Design the moving block that takes a balance pan's load, up to 1.18 N, and passes it to a lever. Heights are from its underside, distances from the pan's axis: four guide strips with 8 mm square clamps leave forward at 6 mm, 26.5 mm to each side, at heights of 0 and 45 mm; a lever nose 10 mm wide reaches back to 6 mm behind the axis at 18 to 31 mm high, and a strip there pulls on it from 5 mm high; and the lever's screw heads end 6.4 mm in front, within 19 mm of the centre and 11 to 30 mm high. Two fixed sleeves, 4.9 mm thick with 12.3 mm between their end stops, run fore and aft 26.5 mm to each side at 27 mm high and need 0.2 mm of play around and 0.15 mm at each end; a 9.5 mm spring stands on top, its foot at 44 mm, under a bush that two M2.5 screws hold to the block's top, 19 mm to each side of the axis. A cradle for the calibration weight hangs from the underside on two M3 screws, 10 mm to each side of the axis, and 8,000 blocks are needed yearly.

The lever has to reach through the block, so it becomes a frame, 62 mm wide and 45 mm high, with a window of 44 x 26 mm. The window passes the lever's nose and keeps metal away from the screw heads, which end only 0.4 mm in front of the block.

The frame is 12 mm thick, which leaves the sleeves their 0.15 mm at each end, and their holes are 5.3 mm for 0.2 mm all round. The side posts are 9 mm wide, so 1.8 mm of metal remains on each side of these holes.

The guide strips' threads lie 4 mm behind the front face. Their 8 mm clamps then end flush with it, and the strips bend from there. A pocket 9.8 mm across and 1 mm deep keeps the spring central.

I saw the block from 6061 bar and mill it, as the strip seats must be flat and 45 mm apart. It weighs about 51 g (18.9 cm³ x 2.7 g/cm³); in steel it would be 148 g, all of it dead load on the lever.

The part in OpenSCAD (millimetres):

```openscad
// Load receiver.

$fn = 96;

eps = 0.01;

cell_x = 31;
cell_h = 45;
receiver_y = 6;
strip_w = 8;
high_screw = 27;
sill_screw = 5;
guide_x = 26.5;
guide_end = strip_w / 2 - receiver_y;  // the flexures' screws in the receiver
receiver_window = [44, 10, 36];  // width, bottom, top
window_r = 3.5;
guard_d = 4.9;
guard_play = 0.2;
bush_screw_x = 19;
spring_d = 9.5;
spring_z = -1;
spring_seat = spring_d + 0.3;
cradle_screw_x = 10;
PITCH = [[1.6, 0.35], [2, 0.4], [2.5, 0.45], [3, 0.5], [4, 0.7], [8, 1.25]];

guard_hole = guard_d + 2 * guard_play;

// A blind tapped hole down from z = 0, with its drilled run-out.
module tapped(d, depth) {
    pitch = lookup(d, PITCH);
    core = (d - pitch) / 2;
    end = -depth - 3 * pitch;
    rotate_extrude()
        polygon([
            [0, eps], [d / 2, eps], [d / 2, -depth],
            [core, -depth], [core, end], [0, end - 0.6 * core]
        ]);
}

module cell_window(size) {
    w = size[0];
    z0 = size[1];
    z1 = size[2];
    rotate([90, 0, 0])
        linear_extrude(height = 2 * receiver_y + 2 * eps, center = true)
            offset(r = window_r)
                offset(delta = -window_r)
                    translate([-w / 2, z0])
                        square([w, z1 - z0]);
}

module rearward(x, y, z) {
    translate([x, y, z]) rotate([-90, 0, 0]) children();
}

module downward(x, y, z) {
    translate([x, y, z]) rotate([180, 0, 0]) children();
}

module receiver() {
    difference() {
        translate([-cell_x, -receiver_y, 0])
            cube([2 * cell_x, 2 * receiver_y, cell_h]);

        cell_window(receiver_window);

        for (s = [-1, 1]) {
            // flexure seats
            translate([s * guide_x, guide_end, cell_h]) tapped(3, 5.5);
            downward(s * guide_x, guide_end, 0) tapped(3, 5.5);

            // cradle screws
            downward(s * cradle_screw_x, 0, 0) tapped(3, 5.5);

            // bush screws
            translate([s * bush_screw_x, 0, cell_h]) tapped(2.5, 5);

            // guards
            rearward(s * guide_x, 0, high_screw)
                cylinder(d = guard_hole, h = 2 * receiver_y + 2 * eps, center = true);
        }

        rearward(0, receiver_y, sill_screw) tapped(3, 5.5);

        // spring seat
        translate([0, 0, cell_h + spring_z])
            cylinder(d = spring_seat, h = -spring_z + eps);
    }
}

receiver();
```
